- Ties a lift motor and its controller to a drone's boom and closes the boom from below; 120 a year.
- Datum: motor axis at the motor plate's underside; z up, distances forward.
- Motor plate: 112 × 56 × 4 mm, round-ended, lengthwise; M4 screws on 92 × 24.
- Boom tube: 32 mm, axis at z 57, rising 0.7° aft.
- Shells: 0.8 mm, oval, 88 wide at the motor and narrowing both ways; crown at z 94. Crown screws at 10 and 38 forward, 10 outboard; left and right booms are mirror images.
- Controller: body 50 × 25 × 11, pushed in from below; base 66 × 32; screws 59 apart. Its seat is 92 forward, at z 14, sloping up 20° forward, with the fins in the airflow.
- Leads must pass from boom to controller and motor.
- Load: 160 N up, 5.5 N m about the axis.
- Rain, −20 to 45 °C.

Tube, plate, sloping controller and curved shells all meet here at different angles. One sintered PA12 piece joins them; milling it would waste most of a block, and a mould is not worth it for 120 a year.

The motor plate sits flush in a 4 mm recess. Its four screws take the torque: 5.5 N m / (4 × 47.5 mm) = 29 N each. Above it a 10 mm deep deck holds four melted-in M4 inserts, and a 78 × 52 mm opening leaves room for the leads.

Thrust goes up through a hoop with a 2 mm wall, just ahead of the motor axis. Webs join the hoop to a collar, 44 mm long and 2.9 mm thick, that is bonded round the tube. The bond covers π × 32 × 44 = 4,400 mm², ample for 160 N. The hoop is solid under the crown, where two tapping screws hold the outboard shell; four pilot holes let the same frame serve either boom.

The controller's deck continues the boom's ramp. Its opening clears the body by 0.3 mm a side, and two bosses take its screws.

The part in build123d (millimetres):

```python
"""Rear motor frame.

Drawn in the drone's frame: x runs aft from the nose tip, z up from the ground, and y from the boom's middle plane.
The brief's datum lies at x 1430, y 0, z 320, and its distances forward run toward -x.
"""

import math
from bisect import bisect
from functools import cache
from build123d import *

BOOM_WALL = 0.8
GLUE = 0.1
DRAFT = 0.03
MOTOR_X = (550, 1430)
MOTOR_Z = 320
BOOM = [(464, 7, 333, 347, 340, 2.0), (473, 17, 322, 355, 337, 2.0), (496, 32, 307, 364, 330, 2.0), (522, 41, 298, 371, 326, 2.0), (550, 44, 296, 377, 324, 2.0),
        (580, 43, 300, 383, 327, 2.0), (620, 37, 318, 390, 346, 2.1), (690, 28, 342, 400, 370, 2.2), (780, 25, 350, 409, 380, 2.3), (860, 25, 351, 414, 383, 2.3),
        (905, 25, 351, 423, 386, 2.4), (950, 25, 351, 444, 390, 2.6), (1050, 25, 351, 448, 392, 2.6), (1150, 25, 351, 446, 392, 2.6), (1205, 25, 351, 425, 388, 2.4),
        (1250, 26, 349, 419, 382, 2.3), (1300, 29, 341, 415, 372, 2.2), (1360, 37, 318, 414, 346, 2.1), (1400, 43, 300, 414, 327, 2.0), (1430, 44, 296, 414, 324, 2.0),
        (1460, 43, 300, 414, 327, 2.0), (1500, 37, 318, 414, 346, 2.1), (1560, 28, 345, 414, 376, 2.2), (1640, 24, 352, 414, 383, 2.3), (1850, 22, 353, 413, 383, 2.3),
        (1950, 19, 354, 412, 383, 2.2), (2010, 13, 360, 406, 383, 2.1), (2060, 6, 371, 395, 383, 2.0)]


def smooth(rows, s):
    """The row at s, on curves that pass through the given rows and never overshoot them."""
    k = min(max(bisect([r[0] for r in rows], s) - 1, 0), len(rows) - 2)
    rate = lambda i: [(v - u) / (rows[i + 1][0] - rows[i][0]) for u, v in zip(rows[i], rows[i + 1])]
    slope = lambda i: rate(0) if i == 0 else rate(i - 1) if i == len(rows) - 1 else [2 * p * q / (p + q) if p * q > 0 else 0 for p, q in zip(rate(i - 1), rate(i))]
    h = rows[k + 1][0] - rows[k][0]
    t = (s - rows[k][0]) / h
    return [(1 + 2 * t) * (1 - t) ** 2 * a + t * (1 - t) ** 2 * h * p + t * t * (3 - 2 * t) * b + t * t * (t - 1) * h * q for a, b, p, q in zip(rows[k], rows[k + 1], slope(k), slope(k + 1))]


def hull(rows):
    """Half of a body's skin: (station, height, distance from the parting) for t from keel to crown."""
    row = cache(lambda s: smooth(rows, s))

    def skin(s, t):
        _, w, z0, z1, mid, n = row(s)
        up, out = -math.cos(math.pi * t), abs(math.sin(math.pi * t))
        r = (abs(up) ** n + out ** n) ** (-1 / n)
        return s, mid + ((z1 - mid) if up > 0 else (mid - z0)) * r * up * (1 - DRAFT * r * out), w * r * out
    skin.chord = None
    return skin


def under(skin, s, t, depth):
    """The point of the section at s that lies depth under the skin."""
    at, tt = s, min(max(t, 0.004), 0.996)
    for _ in range(5 if depth else 1):
        a = [v - u for u, v in zip(skin(at - 0.25, tt), skin(at + 0.25, tt))]
        b = [v - u for u, v in zip(skin(at, tt - 0.003), skin(at, tt + 0.003))]
        n = (a[1] * b[2] - a[2] * b[1], a[2] * b[0] - a[0] * b[2], a[0] * b[1] - a[1] * b[0])
        p = [c - depth * v / math.hypot(*n) for c, v in zip(skin(at, t), n)]
        at += s - p[0]
    return p[1], p[2]


def contour(skin, s, depth=0.0, slack=(0, 0), count=20):
    """Points of a half section. An aerofoil's room ends short of its tail; slack thickens the bond line at its nose, and behind it."""
    nose, flank = slack
    end = math.sqrt(1 - (depth + (depth > 0) * (skin.lip - skin.wall) + 12 * max(depth + flank - skin.wall, 0)) / skin.chord(s)) if skin.chord else 1
    return [under(skin, s, end * k / count, depth + nose + (flank - nose) * min(max(k - 4, 0) / 3, 1)) for k in range(count + 1)]


def curve(points):
    return Edge.make_spline([Vector(*p) for p in points], parameters=list(range(len(points))))


def lines(*points):
    return [Edge.make_line(a, b) for a, b in zip(points, points[1:])]


def whole_section(one, other, s, depth, place, rise=0.0, slack=(0, 0)):
    thicker = other.wall - one.wall if one.chord else 0
    a, b = contour(one, s, depth, slack), [(x, -h) for x, h in contour(other, s, depth + thicker, slack)]
    a[0] = b[0] = ((a[0][0] + b[0][0]) / 2, 0)
    if not one.chord:
        a[-1] = b[-1] = (a[-1][0], 0)
    else:
        a[1:], b[1:] = [(x, max(h, 0.1)) for x, h in a[1:]], [(x, min(h, -0.1)) for x, h in b[1:]]
    a, b = ([place(s, x, h + rise) for x, h in side] for side in (a, b))
    return Wire([curve(a), *(lines(a[-1], b[-1]) if one.chord else []), curve(b[::-1])])


def whole(one, other, stations, place, depth=0.0, rise=lambda s: 0):
    """Both halves as one solid, depth under the skin."""
    return Solid.make_loft([whole_section(one, other, s, depth, place, rise(s)) for s in stations])


def steps(a, b, count, power=1.0):
    return [a + (b - a) * (k / count) ** power for k in range(count + 1)]


def close_at_ends(start, end, count):
    near = (end - start) / count / 3
    return [start, *steps(start + near, end - near, count), end]


def along_x(s, b, h):
    return s, h, b


BOOM_SKIN = hull(BOOM)


def hull_body(skin, start, end, depth, count=4):
    return whole(skin, skin, close_at_ends(start, end, count), along_x, depth)


def solve(f, a, b):
    """Where f changes its sign between a and b."""
    for _ in range(24):
        a, b = ((a + b) / 2, b) if f(a) * f((a + b) / 2) > 0 else (a, (a + b) / 2)
    return a


def spot(skin, x, y, crown=True):
    """A place on a hull's crown or keel, with z along the outward normal."""
    t = solve(lambda t: skin(x, t)[2] - max(abs(y), 1), 0.5, 1 if crown else 0)
    a, b, c = (Vector(along_x(*skin(*q))) for q in ((x, t), (x + 1, t), (x, t + 0.002)))
    n = (c - a).cross(b - a)
    n = Vector(n.X, n.Y * ((y > 0) - (y < 0)), n.Z) * (1 if (n.Z > 0) == crown else -1)
    return Plane((x, y, a.Z), x_dir=Vector(0, 1, 0).cross(n), z_dir=n).location


def block(x0, x1, y0, y1, z0, z1):
    return Solid.make_box(x1 - x0, y1 - y0, z1 - z0, Plane((x0, y0, z0)))


def rod(at, d, z0, z1):
    """A cylinder on the z axis of a place."""
    return Solid.make_cylinder(d / 2, z1 - z0, Plane(at * Pos(0, 0, z0)))


AFT = Rot(0, 90, 0)
FIT = 2 * GLUE  # a bonded seat is this much wider than what sits in it
BOOM_TUBE = (32, 1)
COLLAR_D = 38
BOOM_TUBE_AT = Pos(600, 0, 367) * Rot(0, -0.7, 0) * AFT
MOTOR_PLATE = (112, 56, 4)
PLATE_GRID = (92, 24)
ESC_BODY = (50, 25, 11)
ESC_SINK = (66, 32, 3)
ESC_HOLES = 59
ESC_SEATS = [(92, 332.5, 18), (92, 334, 20)]  # under the ramp of each nacelle, in the rotor's inflow: from the motor's axis, height, slope
ESC_DECK = [(-30, 30), (42, 19)]  # the deck over a controller, blunt at the shells: its ends and their half widths
BOOM_SCREWS = [(1392, 10), (1420, 10)]  # station, outboard


def grid(a, b):
    return [(i * a / 2, j * b / 2) for i in (-1, 1) for j in (-1, 1)]


def esc_at(row):
    """A speed controller's seat: z into the boom, x up the ramp toward the wing."""
    away, z, slope = ESC_SEATS[row]
    return Pos(MOTOR_X[row], 0, z) * Rot(0, 0, 180 * row) * Pos(away, 0, 0) * Rot(0, -slope, 0)


def tube_z(x):
    """Height of the boom tube's axis."""
    start, along = BOOM_TUBE_AT.position, Plane(BOOM_TUBE_AT).z_dir
    return start.Z + (x - start.X) * along.Z / along.X


def on_tube(d, x0, x1):
    return rod(BOOM_TUBE_AT, d, x0 - BOOM_TUBE_AT.position.X, x1 - BOOM_TUBE_AT.position.X)


row = 1

x, inset, deck, seat = MOTOR_X[row], BOOM_WALL + GLUE, MOTOR_Z + MOTOR_PLATE[2], esc_at(row)
x0, x1 = (x - 46, x - 2) if row else (BOOM_TUBE_AT.position.X, x + 86)
with BuildPart() as frame:
    with BuildSketch(Plane(seat).offset(6)):
        Polygon(*((u, -v) for u, v in ESC_DECK), *ESC_DECK[::-1], align=None)
    extrude(amount=-20)
    add([block(x - 72, x + 72, -60, 60, MOTOR_Z, MOTOR_Z + 14), *(rod(seat * Pos(k * ESC_HOLES / 2, 0, 0), 8, 0, 10) for k in (-1, 1))])
    add([block(x0, x1, -60, 60, MOTOR_Z, 420)] if row else [block(x0, x1, k * 17.5 - 1.5, k * 17.5 + 1.5, MOTOR_Z + 12, tube_z(x0)) for k in (-1, 1)])
    if row:
        add(hull_body(BOOM_SKIN, x - 48, x, inset + 2, 4) & block(x - 50, x + 2, -60, 60, MOTOR_Z + 14, 401), mode=Mode.SUBTRACT)
        add([block(x0, x1, -60, 60, tube_z(x) - 2, tube_z(x) + 1), block(x0, x1, -2, 2, tube_z(x), 405)])
    add(on_tube(COLLAR_D, x0, x1))
    add(hull_body(BOOM_SKIN, x - 74 - 66 * row, x + 140 - 66 * row, inset, 20), mode=Mode.INTERSECT)
    add([on_tube(BOOM_TUBE[0] + FIT, x - 150, x + 150), seat * block(-48, ESC_SINK[0] / 2 + 3, -60, 60, -30, 0), block(x - 80, x + 80, -60, 60, 280, MOTOR_Z)], mode=Mode.SUBTRACT)
    with BuildSketch(Plane(seat)):
        RectangleRounded(ESC_BODY[0] + 0.6, ESC_BODY[1] + 0.6, 2)
    extrude(amount=ESC_BODY[2] + 1, mode=Mode.SUBTRACT)
    add([rod(seat * Pos(k * ESC_HOLES / 2, 0, 0), 2.3, 0, 11) for k in (-1, 1)], mode=Mode.SUBTRACT)
    if row:
        add([rod(spot(BOOM_SKIN, sx, k * sy), 2.3, -16, 0) for sx, sy in BOOM_SCREWS for k in (-1, 1)], mode=Mode.SUBTRACT)
    with BuildSketch(Plane((x, 0, deck))):
        SlotOverall(MOTOR_PLATE[0] + 0.6, MOTOR_PLATE[1] + 0.6)
    extrude(amount=-8, mode=Mode.SUBTRACT)
    with BuildSketch(Plane((x, 0, deck))):
        RectangleRounded(78, 52, 14)
    extrude(amount=10, mode=Mode.SUBTRACT)
    add([rod(Pos(x + dx, dy, deck), d, 0, deep) for dx, dy in grid(*PLATE_GRID) for d, deep in ((5, 6), (4.4, 10))], mode=Mode.SUBTRACT)

result = frame.part
```
